The bending joint of a welding robot's wrist needs its moving link, 60 a year. It swings 135° each way between two forearm cheeks, at y = −70 and y = 76.

Datum: where the bending axis (y) crosses the tool axis (z). At y = −41 the joint's reducer drives it: a 74 pilot, 4 high, and eight M3 screws on an 83 circle. Opposite, a 20 mm trunnion, 9 long, is pressed in from y = 74.

On top sits the wrist head, 138 across. Its 132 spigot, with a 6 mm motor plate under it, bears at z = 112; its shoulder is at 121.3. Four M5 screws on a 121 circle hold it. The plate has two screw heads below it at x = ±53.

From that plate hangs a motor, 40 square, centred at y = 41.7 and reaching down to z = 8. A 24 mm torch cable comes in from the forearm and turns up the z axis. Torque is 33 N m steady, 73 N m peak.

Cable and motor must both pass through the middle of the joint, so the link becomes a fork: two cheeks under a round deck. The gap runs from y = −26 to 64. The cable has the centre, and the motor's edge lies at 61.7.

The driven cheek is 15 mm thick, because the reducer's 5 mm recess and the M3 threads are cut into it. The other is 10 mm and only holds the trunnion. The deck is 20 mm thick under the head's seat, with a 54 × 90 window for motor and cable. A 9 mm deep, 132 mm seat centres the head, and two shallow pockets clear the screw heads.

Every joint behind has to lift this part, so it is aluminium A356. Sand casting with a core makes gap and window together, which milling from solid would turn mostly into chips. The mould parts at x = 0. Reducer face, trunnion bore and head seat are milled afterwards.

The model, in build123d:

```python
"""Wrist yoke."""

import math
from functools import cache
from typing import NamedTuple
from build123d import *

UP = (0, 0, 1)
AHEAD = (1, 0, 0)
FAR = (0, 1, 0)
NEAR = (0, -1, 0)
PITCH = {3: 0.5, 4: 0.7, 5: 0.8, 6: 1, 8: 1.25, 10: 1.5, 12: 1.75, 16: 2, 20: 2.5}
TAP_DRILL = {3: 2.5, 4: 3.3, 5: 4.2, 6: 5, 8: 6.8, 10: 8.5, 12: 10.2, 16: 14, 20: 17.5}
CLEARANCE = {3: 3.4, 4: 4.5, 5: 5.5, 6: 6.6, 8: 9, 10: 11, 12: 13.5, 16: 17.5, 20: 22}
HEAD = {3: 5.5, 4: 7, 5: 8.5, 6: 10, 8: 13, 10: 16, 12: 18, 16: 24, 20: 30}  # ISO 4762
SUNK_HEAD = 2.24  # ISO 10642, times the thread
DRILL_POINT = 118
LEAD_IN = 0.6
DRAFT, BLEND = 1.5, 3
STOCK = 3  # on the machined faces of castings
MARK_D, MARK_DEEP = 3, 1.5  # witness marks: a pair stands in line when its axis is at zero


class Bolts(NamedTuple):
    """A circle of screws."""
    size: int
    circle: float
    count: int
    start: float = 0


class Wave(NamedTuple):
    """A hollow strain wave unit; its circular spline seats on z = 0, its output flange looks up."""
    body: float
    pilot: float
    pilot_h: float
    fixed_bolts: Bolts
    outside: float
    flange: float
    output: float
    output_pilot: float
    output_bolts: Bolts
    shaft: float
    shaft_h: float
    bore: float
    ratio: float
    grams: float
    sold_as: str
    key: float = 0


WAVE_20 = Wave(70, 48, 4, Bolts(4, 60, 6, 30), 90, 14, 31, 74, Bolts(3, 83, 8, 22.5), 26, 31, 21, 50, 1150, "strain wave reducer size 20 with long keyed input shaft, 50 to 1, 33 N m", 4)
RECESS = 4  # every reducer's output is centred in a recess this deep
J5_SEAT_Y = -72
YOKE_Y0 = J5_SEAT_Y + WAVE_20.output
YOKE_Y1, YOKE_GAP, YOKE_R, YOKE_WAIST, YOKE_DECK, YOKE_TOP = 74, (-26, 64), 48, 44, 99, 121
HEAD_R = 69
HEAD_SPIGOT = 132
HEAD_BOLTS = Bolts(5, 121, 4, 45)
J6_PLATE_Z = 112
J6_PLATE_SCREWS = 106
TRUNNION_SPIGOT = 20


class Cut(NamedTuple):
    """Like holes or a pocket, from their mouths at spots, against the direction out."""
    kind: str
    spots: list
    out: tuple
    d: float
    depth: float
    through: bool = False
    sink: float = 0
    washer: float = 0


def tapped(spots, out, size, depth, through=False):
    return Cut("tap", spots, out, size, depth, through)


def drilled(spots, out, d, depth, through=True):
    return Cut("drill", spots, out, d, depth, through)


def witness(spot, out):
    return drilled([spot], out, MARK_D, MARK_DEEP, False)


def seat(spot, out, d, depth, through=False):
    """A bore that fits, with its lead-in."""
    return Cut("seat", [spot], out, d, depth, through)


def pocket(spot, out, d, depth, through=False, to=None):
    """Round, or a slot if it runs on to a second spot."""
    return Cut("pocket", [spot, to] if to else [spot], out, d, depth, through)


def spot_face(spot, out, d, stock, to=None):
    """Clears what stands up to stock above a face."""
    return pocket(moved([spot], out, stock)[0], out, d, stock, to=to and moved([to], out, stock)[0])


def facing(spot, out):
    """The plane at spot that looks along out."""
    return Plane(spot, x_dir=FAR if abs(Vector(out).X) > 0.999 else Vector(AHEAD).project_to_plane(Plane((0, 0, 0), z_dir=out)), z_dir=out)


def moved(spots, way, by):
    return [tuple(Vector(spot) + Vector(way) * by) for spot in spots]


def polar(radius, angle):
    return radius * math.cos(math.radians(angle)), radius * math.sin(math.radians(angle))


def circle_of(bolts, place):
    """The spots of a circle of screws about the z of a plane or location."""
    place = place.location if isinstance(place, Plane) else place
    return [tuple((place * Pos(*polar(bolts.circle / 2, bolts.start + k * 360 / bolts.count))).position) for k in range(bolts.count)]


def row(count, pitch):
    return [(k - (count - 1) / 2) * pitch for k in range(count)]


def counterbore_d(feature):
    return max(HEAD[feature.d], feature.washer) + (1 if feature.d < 10 else 2)


def drilled_depth(feature):
    """How far the drill's full diameter goes under a blind thread or reamed hole."""
    return feature.depth + {"tap": 2 * PITCH.get(feature.d, 0), "ream": 1}.get(feature.kind, 0)


def first_drill(feature):
    if feature.kind == "tap":
        return TAP_DRILL[feature.d]
    if feature.kind == "ream":
        return round(feature.d, 1) - (0.2 if feature.d <= 13 else 0.5)
    return feature.d if feature.kind == "drill" else CLEARANCE[feature.d]


def turned(outline):
    """The solid of an outline (radius, z) about z."""
    with BuildPart() as solid:
        with BuildSketch(Plane.XZ) as section:
            Polygon(*outline, align=None)
        revolve(section.sketch, Axis.Z)
    return solid.part


def hole_outline(feature):
    radius, deep = feature.d / 2, -feature.depth
    if feature.kind == "seat":
        return [(0, 0), (radius + LEAD_IN, 0), (radius, -LEAD_IN), (radius, deep), (0, deep)]
    if feature.kind == "pocket":
        return [(0, 0), (radius, 0), (radius, deep), (0, deep)]
    drill = first_drill(feature) / 2
    if feature.kind == "counterbore":
        wide = counterbore_d(feature) / 2
        return [(0, 0), (wide, 0), (wide, -feature.sink), (drill, -feature.sink), (drill, deep), (0, deep)]
    if feature.kind == "countersink":
        wide = round(SUNK_HEAD * feature.d, 1) / 2
        return [(0, 0), (wide, 0), (drill, drill - wide), (drill, deep), (0, deep)]
    if feature.through:
        return [(0, 0), (radius, 0), (radius, deep), (0, deep)]
    end = -drilled_depth(feature)
    under = [(drill, deep), (drill, end)] if feature.kind != "drill" else []
    return [(0, 0), (radius, 0), (radius, deep), *under, (0, end - drill / math.tan(math.radians(DRILL_POINT / 2)))]


def slot_between(a, b, width, plane=Plane.XY):
    a, b = Vector(a), Vector(b)
    with BuildSketch(plane) as slot:
        SlotCenterPoint((a + b) / 2, b, width)
    return slot.sketch


def cutters(feature):
    if feature.kind == "pocket" and len(feature.spots) == 2:
        plane = facing(feature.spots[0], feature.out)
        end = plane.to_local_coords(Vector(feature.spots[1]))
        return [Solid.extrude(slot_between((0, 0), (end.X, end.Y), feature.d, plane).face(), plane.z_dir * -feature.depth)]
    tool = turned(hole_outline(feature))
    return [facing(spot, feature.out).location * tool for spot in feature.spots]


def machine(*features):
    """Takes holes and pockets out of the part that is being built."""
    if features:
        add([cutter for feature in features for cutter in cutters(feature)], mode=Mode.SUBTRACT)


def side(y):
    """The plane at y in which the arm is drawn: x across, z up; it looks toward the near side."""
    return Plane.XZ.offset(-y)


def drafted(outline, height, edge=0):
    """Rises from a sketch with the foundry's draft; its far edge is rounded."""
    face = outline.faces()[0]
    way = face.normal_at() * math.copysign(1, height)
    with BuildPart() as solid:
        extrude(face if height > 0 else -face, abs(height), taper=DRAFT)
        if edge:
            fillet(solid.faces().sort_by(Axis((0, 0, 0), way))[-1].edges(), edge)
    return solid.part


def blend(body, radius=BLEND):
    """Rounds the inside corners where the last feature meets the rest of a casting."""
    fillet(body.edges(Select.NEW), radius)


def draft_wedge(along, low, high, pull=FAR, reach=260):
    """What lies between two faces that are low and high on the parting, and lean in from it."""
    lean = reach * math.tan(math.radians(1))
    with BuildPart() as wedge:
        with BuildSketch(Plane((0, 0, 0), x_dir=along, z_dir=Vector(along).cross(Vector(pull)))):
            Polygon((low, 0), (low + lean, -reach), (high - lean, -reach), (high, 0), (high - lean, reach), (low + lean, reach), align=None)
        extrude(amount=1000, both=True)
    return wedge.part


def link_section(plane, a0, a1, y0, y1, corner):
    """A section through a cast link that parts at y = 0."""
    near, far = (abs(y) * math.tan(math.radians(DRAFT + 1)) for y in (y0, y1))
    with BuildSketch(plane) as section:
        Polygon((a0, 0), (a0 + near, y0), (a1 - near, y0), (a1, 0), (a1 - far, y1), (a0 + far, y1), align=None)
        fillet(section.vertices().group_by(Axis.Y)[0], min(corner, -y0 - 2))
        fillet(section.vertices().group_by(Axis.Y)[-1], min(corner, y1 - 2))
    return section.sketch


YOKE_FACE = spot_face((0, YOKE_Y0, 0), NEAR, 2 * YOKE_R + 4, 2 * STOCK)
YOKE_PILOT = seat((0, YOKE_Y0, 0), NEAR, WAVE_20.output_pilot, RECESS + 1)
YOKE_J5_HOLES = tapped(circle_of(WAVE_20.output_bolts, facing((0, YOKE_Y0, 0), FAR)), NEAR, 3, 8)
YOKE_TRUNNION_SEAT = seat((0, YOKE_Y1, 0), FAR, TRUNNION_SPIGOT, YOKE_Y1 - YOKE_GAP[1] + 1, True)
YOKE_HEAD_SEAT = seat((0, 0, YOKE_TOP), UP, HEAD_SPIGOT, YOKE_TOP - J6_PLATE_Z)
YOKE_HEAD_HOLES = tapped(circle_of(HEAD_BOLTS, Pos(0, 0, J6_PLATE_Z)), UP, 5, 13)
J6_PLATE_SPOTS = [(x, 0) for x in row(2, J6_PLATE_SCREWS)]
YOKE_RELIEFS = [pocket((*at, J6_PLATE_Z), UP, 14, 5) for at in J6_PLATE_SPOTS]  # for the heads of the motor plate's screws
YOKE_MARK = witness((YOKE_R, YOKE_Y0 + 6, 0), AHEAD)


@cache
def yoke_outside():
    """Two cheeks under a round deck; the mould parts at x = 0."""
    with BuildPart() as body:
        with BuildSketch(side(YOKE_Y1 + 5)) as cheek:
            Circle(YOKE_R)
            with Locations((0, (YOKE_DECK + 5) / 2)):
                Rectangle(2 * YOKE_WAIST, YOKE_DECK + 5)
            fillet([v for v in cheek.vertices() if 0 < v.Y < YOKE_R], 30)
        extrude(amount=YOKE_Y1 - YOKE_Y0 + 15)
        add(draft_wedge(FAR, YOKE_Y0 - STOCK - 1, YOKE_Y1 + 2.5, AHEAD), mode=Mode.INTERSECT)
        add(turned([(0, YOKE_DECK - 30), (YOKE_WAIST - 4, YOKE_DECK - 30), (HEAD_R, YOKE_DECK - 2), (HEAD_R, YOKE_TOP + 10), (0, YOKE_TOP + 10)]))
        blend(body)
        add(draft_wedge(UP, -100, YOKE_TOP + STOCK + 1, AHEAD), mode=Mode.INTERSECT)
    return body.part


@cache
def yoke_core():
    """The gap for the torch cable, and the window in the deck for the J6 motor."""
    middle, gap = sum(YOKE_GAP) / 2, YOKE_GAP[1] - YOKE_GAP[0]
    with BuildPart() as core:
        with BuildSketch(Plane.YZ, mode=Mode.PRIVATE) as opening:
            with Locations((middle, YOKE_DECK - 7)):
                RectangleRounded(gap, YOKE_DECK + YOKE_R + 15, 10, align=(Align.CENTER, Align.MAX))
        add([drafted(opening.sketch, way * (HEAD_R + 20)) for way in (1, -1)])
        with BuildSketch(Plane.XY.offset(YOKE_DECK - 30)):
            add(link_section(Plane.XY, -gap / 2, gap / 2, -27, 27, 8).rotate(Axis.Z, 90).translate((0, middle, 0)))
        extrude(amount=80)
        add(draft_wedge(UP, -200, YOKE_TOP + 25, AHEAD), mode=Mode.INTERSECT)
    return core.part


with BuildPart() as yoke:
    add(yoke_outside())
    add(yoke_core(), mode=Mode.SUBTRACT)
    split(bisect_by=Plane.XY.offset(YOKE_TOP), keep=Keep.BOTTOM)
    split(bisect_by=side(YOKE_Y1), keep=Keep.TOP)
    machine(YOKE_FACE, YOKE_PILOT, YOKE_J5_HOLES, YOKE_TRUNNION_SEAT, YOKE_HEAD_SEAT, YOKE_HEAD_HOLES, *YOKE_RELIEFS, YOKE_MARK)

result = yoke.part
```
